Four hinges carry the lift-off doors of a food cabinet, and this is the half that stays on the cabinet, 8,000 a year. Measured from the axis of an upright 4 mm pin and from the level where the two knuckles meet, the wall's face is 4 mm behind the axis, M4 screws enter it 18.5 mm to the side at heights of ±15.5 mm, and the door's knuckle, 7.8 mm across, turns in the 25 mm above that level while its pin reaches up to 22 mm below. At two places the piece also passes a slot 3.3 wide and 52 mm high, 6 mm from the axis; each door weighs up to 1.1 kg, rests on the lower knuckles and pulls sideways with about 10 N, in steam and grease.

With 8,000 a year, a stamped leaf with a curled knuckle pays for its die. The material is 304 stainless, 1.9 mm thick, which fits the 3.3 mm slot; tumbling takes off the burrs.

The knuckle fills the lower 25 mm of a 50 mm leaf, so the door's knuckle sits on its top face and the weight keeps the hinge together. Its bore is 4.2 mm, 0.2 mm of play, so the pin turns and lifts out freely. The curl runs through 290°. Its 2.1 mm inside radius is more than the thickness, so the sheet bends without cracking.

A 10 N pull tries to open the curl with 10 × 3.05 = 31 N mm. Over 25 mm of 1.9 mm sheet that is 2 MPa.

Above the knuckle the plate starts 4.6 mm to the side of the axis, 1.2 mm clear of the door's knuckle; at the foot of that edge the 1 mm corner radius leaves 0.3 mm. The plate reaches 26 mm from the axis and has two 4.5 mm screw holes.

The model, in CadQuery:

```python
"""Cabinet leaf, lying down: the pin's axis is Y, which points up on the cabinet, and Z points to the wall. The knuckles meet at Y = 0."""

import cadquery as cq

CLEAR = 4.5
LEAF_T, LEAF_L, LEAF_W, LEAF_SCREW, LEAF_PITCH, CURL = 1.9, 50, 26, 18.5, 31, 290
LEAF_NOTCH, NOTCH_R, LEAF_R = 4.6, 1, 2
PIN_D = 4
PIN_PLAY = 0.2
SIDES = (-1, 1)
bore = PIN_D + PIN_PLAY
hand = -1

plate = (
    cq.Workplane("XY", origin=(0, 0, bore / 2))
    .moveTo(0, hand * LEAF_L / 2)
    .lineTo(0, 0)
    .lineTo(LEAF_NOTCH - NOTCH_R, 0)
    .tangentArcPoint((NOTCH_R, -hand * NOTCH_R))
    .lineTo(LEAF_NOTCH, -hand * (LEAF_L / 2 - NOTCH_R))
    .tangentArcPoint((NOTCH_R, -hand * NOTCH_R))
    .lineTo(LEAF_W - LEAF_R, -hand * LEAF_L / 2)
    .tangentArcPoint((LEAF_R, hand * LEAF_R))
    .lineTo(LEAF_W, hand * (LEAF_L / 2 - LEAF_R))
    .tangentArcPoint((-LEAF_R, hand * LEAF_R))
    .close()
    .pushPoints([(LEAF_SCREW, s * LEAF_PITCH / 2) for s in SIDES])
    .circle(CLEAR / 2)
    .extrude(LEAF_T)
)

curl = (
    cq.Workplane("YZ")
    .moveTo(hand * LEAF_L / 4, (bore + LEAF_T) / 2)
    .rect(LEAF_L / 2, LEAF_T)
    .revolve(CURL, (0, 0, 0), (-1, 0, 0))
)

result = plate.union(curl)
```
